We need a seat for a drive battery in a floor-washing robot, 400 a year. The battery is a box 190 wide, 360 long and 205 mm high, and weighs 21 kg. Take the middle of its footprint as datum, with y rearward.

The seat is welded onto two flat bars across the frame, each 220 × 25 mm, at y = -146 and +34. The battery comes in from the rear and may be lifted 12 mm on the way. A separate clamp holds it down; the seat must stop it shifting when the robot brakes at 4 m/s².

Under the seat the frame is open over x = ±80, y = -121 to +9, and leaked water should leave there. M8 socket-head castor bolts must be reached from above at y = 132: at x = 0 and +60 on the robot's left, at x = 0 and -60 on its right.

Braking pushes the battery with 21 × 4 = 84 N, so a low rim is enough. I bend one from 2 mm mild steel, which welds to the bars and is coated with the frame. The rim stands 10 mm above the floor, under the 12 mm lift allowed for loading.

Inside, the tray is 191.6 × 361.6 mm, which leaves 0.8 mm on each side of the box. The four flanges stop short of the corners, so they fold without meeting and need no corner welds. The battery's middle lies between the two bars, so it does not tip the tray.

Two 20 mm drain holes at y = -96 and -16 open over the gap in the frame. Three more 20 mm holes at y = 132, at x = -60, 0 and +60, pass a bolt head and its driver. Each side uses two of the three, so one tray fits left and right.

CAD program (build123d, mm):

```python
"""Battery tray."""

import math
from build123d import *

SIDES = (1, -1)
CASTOR_AT = (230, 1150)
CASTOR = dict(d=100, w=32, h=128, plate=(100, 85, 3), pitch=(80, 60), hole=9, trail=38, hub=44, axle=10, t=2.5, race=(64, 10))
BATTERY, BATTERY_AT, BEARER_Y, BOX_T, BOX_RIM = (190, 360, 205), (200, 978), (832, 1012), 2, 10
Z = Vector(0, 0, 1)


def outline(corners, inset=0.0):
    """A face through corners (u, v) or (u, v, radius), drawn in by inset all round."""
    points = [Vector(c[0], c[1]) for c in corners]
    hand = math.copysign(1, sum(a.cross(b).Z for a, b in zip(points, points[1:] + points[:1])))
    runs = []
    for k, corner in enumerate(corners):
        come, go = (points[k] - points[k - 1]).normalized(), (points[(k + 1) % len(points)] - points[k]).normalized()
        turn = math.atan2(come.cross(go).Z, come.dot(go))
        tip = points[k] + Z.cross(come + go) * (hand * inset / (1 + come.dot(go)))
        r = corner[2] - inset * hand * math.copysign(1, turn) if corner[2:] and corner[2] else 0
        leg, rise = r * math.tan(abs(turn) / 2), r / math.cos(turn / 2) - r
        runs.append([tip - come * leg, tip + (go - come).normalized() * rise, tip + go * leg] if r > 0 else [tip])
    edges = []
    for run, following in zip(runs, runs[1:] + runs[:1]):
        if len(run) > 1:
            edges.append(Edge.make_three_point_arc(*run))
        if (following[0] - run[-1]).length > 1e-6:
            edges.append(Edge.make_line(run[-1], following[0]))
    face = Face(Wire(edges))
    return face if face.normal_at().Z > 0 else -face


def bent(line, t, r):
    """The section of sheet t thick on the left of line (u, v), bent at the inside radius r or that which a corner names."""
    points, near, far = [Vector(p[0], p[1]) for p in line], [], []
    for k, p in enumerate(points):
        come = (p - points[k - 1] if k else points[1] - p).normalized()
        go = (points[k + 1] - p).normalized() if k + 1 < len(points) else come
        q, left, radius = p + Z.cross(come + go) * (t / (1 + come.dot(go))), come.cross(go).Z, line[k][2] if line[k][2:] else r
        near.append((p.X, p.Y, (radius + t * (left > 0)) * (abs(left) > 1e-6)))
        far.append((q.X, q.Y, (radius + t * (left < 0)) * (abs(left) > 1e-6)))
    return outline(near + far[::-1])


def across(y):
    """The plane of x and z at y; it faces the front."""
    return Plane.XZ.offset(-y)


def along(x):
    """The plane of y and z at x; it faces +x."""
    return Plane.YZ.offset(x)


def rod(d, start, way, length):
    return Solid.make_cylinder(d / 2, length, Plane(Vector(start), z_dir=Vector(way)))


def holes(d, points, way=Z, reach=30):
    """Drills the part being built, reach to either side of each point."""
    add([rod(d, Vector(p) - Vector(way) * reach, way, 2 * reach) for p in points], mode=Mode.SUBTRACT)


def channel(width, leg, t, r):
    """The section of a U that stands on v = 0."""
    return bent([(-width / 2, leg), (-width / 2, 0), (width / 2, 0), (width / 2, leg)], t, r)


w, l = (size + 2 * BOX_T + 1.6 for size in BATTERY[:2])
bolt_y = CASTOR_AT[1] - CASTOR["pitch"][0] / 2 - BATTERY_AT[1]
bolt_x = sorted({s * (CASTOR_AT[0] - BATTERY_AT[0] + u * CASTOR["pitch"][1] / 2) for s in SIDES for u in SIDES})
with BuildPart() as tray:
    extrude(across(0) * channel(w, BOX_RIM + BOX_T, BOX_T, BOX_T), amount=l / 2 - 4 * BOX_T, both=True)
    extrude(along(0) * channel(l, BOX_RIM + BOX_T, BOX_T, BOX_T), amount=w / 2 - 4 * BOX_T, both=True)
    holes(20, [(0, s * 40 + sum(BEARER_Y) / 2 - BATTERY_AT[1], 0) for s in SIDES])  # drains
    holes(20, [(x, bolt_y, 0) for x in bolt_x])  # the front castor bolts and their driver go through, on either side

result = tray.part
```
